The sample table in our vacuum probe station can be earthed or biased to 40 V. We need the conductor that joins the table to its PTFE-insulated lead. The current is at most 0.1 A. The table reaches 450 °C, but the lead must stay below 200 °C.

The table is 54 mm across. In its rim is a radial hole, 1.1 mm wide and 6 mm deep, with an M2 set screw that bears down 3 mm in from the rim. Take that hole's axis as datum for heights.

The lead comes from above. An insulating plate, 3 mm thick with its underside 6 mm over the datum, has a 2 mm hole for your part, 38 mm from the table's centre in line with the rim hole. The plate takes any pull on the lead, which is joined on above it. The chamber's earthed floor lies 7 mm below the datum. One per station, 60 a year.

The conductor has to carry current but little heat. At 0.1 A resistance hardly matters, so 304 wire is the better choice: copper would bring roughly twenty times the heat to the PTFE.

The wire is 1 mm thick, which slips into the 1.1 mm hole and is gripped there by the set screw. It goes 6 mm in, runs 11 mm out from the rim, turns up through one square bend of 3 mm radius and rises 15 mm from the datum. That takes it through the middle of the plate's hole with 0.5 mm all round, and leaves 6 mm above the plate for welding on the lead.

Between table and lead there are 24.7 mm of free wire. With 250 K across it, that passes 0.785 × 0.018 × 250 / 24.7 = 0.14 W, which the lead can carry away. Turning upward also keeps the live wire off the earthed floor.

CAD program (CadQuery, mm):

```python
"""Chuck pin. Stainless wire: it carries the table's bias, and little of its heat."""

import cadquery as cq

CHUCK_PIN_D = 1
CHUCK_PIN_IN = 6
CHUCK_TAIL = (11, 15, 3)


def upturned(d, inside, reach, rise, radius):
    """A rod that comes out along z and is bent up, along y, clear of the chamber's floor.

    z = 0 is the table's rim, and y = 0 the axis of its hole.
    """
    path = (
        cq.Workplane("YZ")
        .moveTo(0, -inside)
        .lineTo(0, reach - radius)
        .tangentArcPoint((radius, reach), relative=False)
        .lineTo(rise, reach)
    )
    return cq.Workplane("XY", origin=(0, 0, -inside)).circle(d / 2).sweep(path)


result = upturned(CHUCK_PIN_D, CHUCK_PIN_IN, *CHUCK_TAIL)
```
